This is the moving half of a folding joint in a drone's arm: it holds a 40 x 37 mm carbon tube and butts against a fixed half of 48 mm diameter. Measured from the butt face and the arm's axis, a vertical 6 mm dowel stands in the face plane, 16 mm to one side, between fork cheeks 14.2 mm apart that reach 8 mm past the face; two 2 mm friction washers go in that gap, each squeezed by 0.4 mm, and a hand-turned collar of 48 mm bore, ending 49 mm out in a lip of 45.2 mm bore, pulls on a 30° cone that starts 36 mm out and must then slide back 41 mm without coming off. The arm then folds toward the dowel, by 92° or 98°, until this half's tongue stops on the floor of the slot between the cheeks, 8.3 or 9.2 mm behind the face. The rotor lifts with 260 N up to 658 mm out, cables of 5, 5 and 3 mm pass through the middle (the 5 mm ones are drawn in one after the other, with their 12 mm plugs on), spray is constant, and 3,600 are needed a year.

Nearly every surface here is round about the arm's axis, so I turn it from 6061-T6 bar and mill only the hinge.

The tongue is 11 mm high: 14.2 less two squeezed washers of 1.6 mm. Above and below it, pockets 8.5 mm deep make room for the fork cheeks. The dowel runs free in a 6.1 mm hole. A 14 mm web backs the butt face, and its 18 mm cable bore flares to 21 mm so that the edge doesn't cut the leads when the arm folds.

The tube is bonded over 65 mm in a 40.1 mm bore. Behind the cone the wall is 2.45 mm, and bending gives 260 x 620 / 3,305 mm³ = 49 MPa even without the tube's help. M4 holes at 66 mm take screws that pin the tube. Two more at 93.5 mm take screws whose heads stop the collar after 41 mm. All four sit at the sides, where bending is least. An O-ring groove at 31 mm seals the collar.

The part in FreeCAD (millimetres):

```python
"""Knuckle."""

import math
import FreeCAD as App
import Part
from FreeCAD import Vector

FOLD_D, FOLD_PLAY, CABLE_BORE, CABLE_FLARE, FOLD_BORE, FOLD_WEB = 48, 0.15, 18, 1.5, 34, 14
PIVOT_Y = 16
TONGUE_R = 8
TONGUE_H = 11
TONGUE_BEVEL = 4
PIN_D = 6
SPIGOT_L = 30
COLLAR_L = 78
COLLAR_X = 1 - SPIGOT_L
COLLAR_TRAVEL = 41
CONE_X, CONE_ANGLE = 36, 30
O_RING, O_RING_X, O_RING_GROOVE = (43.5, 2.5), 31, 3.4  # greased; it seals the collar and brakes it against shaking loose
KNUCKLE_L, TAIL_D, TUBE_SEAT = 101, 45, 36
TUBE_SCREW_X, STOP_SCREW_X = 66, COLLAR_X + COLLAR_L + COLLAR_TRAVEL + 3.5
TUBE_D = 40


def half_section(points):
    """The face that is revolved, from (radius, place along the axis)."""
    corners = [Vector(place, radius, 0) for radius, place in points]
    return Part.Face(Part.makePolygon(corners + corners[:1]))


def groove(span, floor, d):
    """The ring that cuts a groove into a round of diameter d, down to diameter floor."""
    start, end = span
    at, along = Vector(start, 0, 0), Vector(1, 0, 0)
    return Part.makeCylinder(d / 2 + 1, end - start, at, along).cut(Part.makeCylinder(floor / 2, end - start, at, along))


def tongue_sketch(way):
    """A hinge tongue's plan; it points along way (+1 or -1) from the butt face."""
    points = [Vector(way * TONGUE_R, PIVOT_Y, 0), Vector(way * TONGUE_R, PIVOT_Y - TONGUE_BEVEL, 0), Vector(way * TONGUE_BEVEL, PIVOT_Y - TONGUE_R, 0),
              Vector(0, PIVOT_Y - TONGUE_R, 0), Vector(0, PIVOT_Y + TONGUE_R, 0)]
    middle = Vector(way * TONGUE_R * math.sqrt(0.5), PIVOT_Y + TONGUE_R * math.sqrt(0.5), 0)
    arc = Part.Arc(points[-1], middle, points[0]).toShape()
    return Part.Face(Part.Wire(Part.makePolygon(points).Edges + [arc]))


def tongue_waste(way):
    """All that lies past the butt face beside the tongue."""
    waste = Part.makeBox(20, 60, 60, Vector(way * 10 - 10, -30, -30))
    tongue = tongue_sketch(way).translated(Vector(0, 0, -30)).extrude(Vector(0, 0, 60))
    return waste.cut(tongue)


SPIGOT_R = (FOLD_D - FOLD_PLAY) / 2
KNUCKLE_EYE = PIN_D + 0.1


def on_cone(radius):
    """The point of that radius on the cone by which the collar draws the knuckle."""
    return radius, CONE_X + (SPIGOT_R - radius) / math.tan(math.radians(CONE_ANGLE))


KNUCKLE_OUTSIDE = [(SPIGOT_R, -TONGUE_R), on_cone(SPIGOT_R), on_cone(TAIL_D / 2), (TAIL_D / 2, KNUCKLE_L - 0.5), (TAIL_D / 2 - 0.5, KNUCKLE_L)]
KNUCKLE_INSIDE = [(TUBE_D / 2 + 0.55, KNUCKLE_L), (TUBE_D / 2 + 0.05, KNUCKLE_L - 0.5), (TUBE_D / 2 + 0.05, TUBE_SEAT), (FOLD_BORE / 2, TUBE_SEAT), (FOLD_BORE / 2, FOLD_WEB), (CABLE_BORE / 2, FOLD_WEB),
                  (CABLE_BORE / 2, 2 * CABLE_FLARE), (CABLE_BORE / 2 + CABLE_FLARE, 0), (CABLE_BORE / 2 + CABLE_FLARE, -TONGUE_R)]
KNUCKLE_GROOVE = (O_RING_X - O_RING_GROOVE / 2, O_RING_X + O_RING_GROOVE / 2)
KNUCKLE_RELIEF = (TONGUE_R + 0.5, 1.5, 4.5)  # depth, wall's place and corner radius of the room for the fork cheeks
KNUCKLE_HOLES = [Part.makeCylinder(4 / 2, TAIL_D + 2, Vector(x, -TAIL_D / 2 - 1, 0), Vector(0, 1, 0)) for x in (STOP_SCREW_X, TUBE_SCREW_X)]  # their screws pin the bonded tube

depth, wall, corner = KNUCKLE_RELIEF
knuckle = half_section(KNUCKLE_OUTSIDE + KNUCKLE_INSIDE).revolve(Vector(0, 0, 0), Vector(1, 0, 0), 360)
knuckle = knuckle.cut(groove(KNUCKLE_GROOVE, O_RING[0], FOLD_D))
knuckle = knuckle.cut(tongue_waste(-1))
for way in (-1, 1):
    room = Part.makeBox(20, 40, 40, Vector(depth - 20, wall, way * (TONGUE_H / 2 + 20) - 20))
    room = room.makeFillet(corner, [e for e in room.Edges if abs(e.Length - 20) < 1e-6])
    knuckle = knuckle.cut(room)
knuckle = knuckle.cut(Part.makeCylinder(KNUCKLE_EYE / 2, 60, Vector(0, PIVOT_Y, -30)))
for hole in KNUCKLE_HOLES:
    knuckle = knuckle.cut(hole)

result = knuckle.removeSplitter()
Part.show(result)
```
